A satellite's momentum wheel runs in a case filled to 1 bar, with vacuum outside. Below the motor the case has an opening, through which rotor and leads are fitted. Close it, and bring the motor's current out.

Heights are from the flat face round the opening, positive into the case.
- Opening: bore of 40.05 mm; three M3 threads, 9 deep, on a radius of 26.
- Inside: a rotating screw head, 10 mm across, comes down to +3. The pads of the motor's sensor leads come down to +7.9, near the wall. Its three phase leads, flexible 1.2 mm wires on a radius of 16.3, hang down to -4.6.
- Connector: hermetic, M12 × 1, 5 mm of thread behind a flange with its own face seal; on the centre line.
- The leads need room to bend from connector to pads and phase leads.
- It must be removable, and tight for the mission.
- Number: 1 a year.

Pressure is no problem: 0.1 MPa on a 40 mm bore pushes with 126 N, or 42 N a screw. Tightness and room for the wires shape this piece. It is turned from 6061-T6, so that spigot, groove and sealing face come out true to each other.

A 39.9 mm spigot enters the bore by 5.6 mm and stops 2.3 mm below the lead pads. Its groove, 2.1 wide, has a floor of 37.7 mm for a 1.5 mm O-ring. The bore squeezes the ring by about a fifth, whatever the screws do.

The 62 mm flange is 12 mm thick and hollowed to 34.9 mm. That leaves 9 mm between floor and screw head for the wires' bends. The phase leads hang 0.6 mm inside its wall and end 1.4 mm above its floor. The 6 mm floor takes the connector's thread, and its flat outer face takes the connector's seal.

The model, in CadQuery:

```python
"""Motor cap."""

import cadquery as cq

UNC_2 = 2.18  # the thread #2-56
CLEAR = {UNC_2: 2.3, 3: 3.4, 4: 4.5, 5: 5.5, 6: 6.6, 8: 8.5, 12: 12.5}
MOTOR_OD = 40  # stator's outer diameter
MOTOR_CAP_D, MOTOR_CAP_T, MOTOR_CAP_SCREW_R, MOTOR_CAP_FLOOR = 62, 12, 26, 6

r = MOTOR_OD / 2 - 0.05
cap = (
    cq.Workplane("XZ")
    .polyline([
        (6, -MOTOR_CAP_T), (MOTOR_CAP_D / 2, -MOTOR_CAP_T), (MOTOR_CAP_D / 2, 0),
        (r, 0), (r, 2), (r - 1.1, 2), (r - 1.1, 4.1), (r, 4.1), (r, 5), (r - 0.3, 5.6), (r - 2.5, 5.6),
        (r - 2.5, MOTOR_CAP_FLOOR - MOTOR_CAP_T), (6, MOTOR_CAP_FLOOR - MOTOR_CAP_T),
    ])
    .close()
    .revolve(360, (0, 0), (0, 1))
)
cap_screws = (
    cq.Workplane("XY")
    .polarArray(MOTOR_CAP_SCREW_R, 0, 360, 3)
    .circle(CLEAR[3] / 2)
    .extrude(-MOTOR_CAP_T)
)

result = cap.cut(cap_screws)
```
